Four of these hold up the two padded beams on which a boat rests, and let the owner set them to his hull.

- Datum: the middle of the upright face of a cross member, a tube 50.8 mm high. An M10 U-bolt round the tube, legs 62 mm apart, clamps the part to that face with 15 kN in each leg.
- The beam's bracket lies on the part's mating face. It turns on an M10 bolt 90 mm above the datum, and a second M10 bolt 26 mm below that locks it.
- The beam's flat underside is 37 mm above the pivot and must tilt 18 degrees each way.
- Height must adjust by 25 mm without steps around this setting, with a second range at least 55 mm higher.
- Load: 1.7 kN down, up to 44 mm off the mating face, doubled by bumps.
- Salt water. 4,000 a year.

The load hangs off the face, so on a bump the part must resist 2 × 1.7 kN × 44 mm = 150 N·m. A flat 50 × 3 mm strip with an 11 mm slot would see about 2,560 MPa. Bent to a channel with 28 mm legs it sees about 137 MPa, and S235 yields at 235 MPa, so I use 3 mm S235, laser-cut, bent on the brake and galvanised.

Three slots, 40 × 11 mm, lie 62 mm apart to match the U-bolt. The upper pair gives 30 mm of height, from 11 mm below the nominal setting to 19 above. Refitted through the lower pair, the beam stands 51 to 81 mm up. Friction holds the height: 2 × 15 kN × 0.15 = 4.5 kN against 3.4 kN on a bump.

The top ends 30 mm above the pivot. With a 50 mm width, its corners let the beam tilt 21 degrees.

The model, in CadQuery:

```python
"""Upright. Origin on the cross member's face, legs toward +x."""

import cadquery as cq

THIN = 3
HALF_INCH = 25.4 / 2
CLEAR = {6: 6.6, 8: 9, 10: 11, HALF_INCH: 13.5}  # clearance holes, ISO 273
RAIL = (38.1, 76.2, 2.5, 5)
TOP = 395
MID = TOP - RAIL[1] / 2
BUNK_Z = TOP + 89
UPRIGHT_W, UPRIGHT_D, UPRIGHT_Z, UPRIGHT_SLOTS, SLOT_L = 50, 28, (-124, 120), (27, -35, -97), 40
PIVOT_DROP = 37
LOCK_DROP = 26


def block(x, w, r):
    """From x to the ends of the legs, w wide, with the two edges at the back rounded."""
    return (
        cq.Workplane("XY", origin=(x, 0, UPRIGHT_Z[0]))
        .box(UPRIGHT_D - x, w, UPRIGHT_Z[1] - UPRIGHT_Z[0], centered=(False, True, False))
        .edges("|Z and <X")
        .fillet(r)
    )


# the inside radius of the bends is one thickness
upright = block(0, UPRIGHT_W, 2 * THIN).cut(block(THIN, UPRIGHT_W - 2 * THIN, THIN))

pivot_z = BUNK_Z - PIVOT_DROP - MID
slots = (
    cq.Workplane("YZ")
    .pushPoints([(0, z) for z in UPRIGHT_SLOTS])
    .slot2D(SLOT_L, CLEAR[10], 90)
    .extrude(THIN)
)
holes = (
    cq.Workplane("YZ")
    .pushPoints([(0, pivot_z), (0, pivot_z - LOCK_DROP)])  # the bunk's pivot, and the bolt that locks its tilt
    .circle(CLEAR[10] / 2)
    .extrude(THIN)
)

result = upright.cut(slots).cut(holes)
```
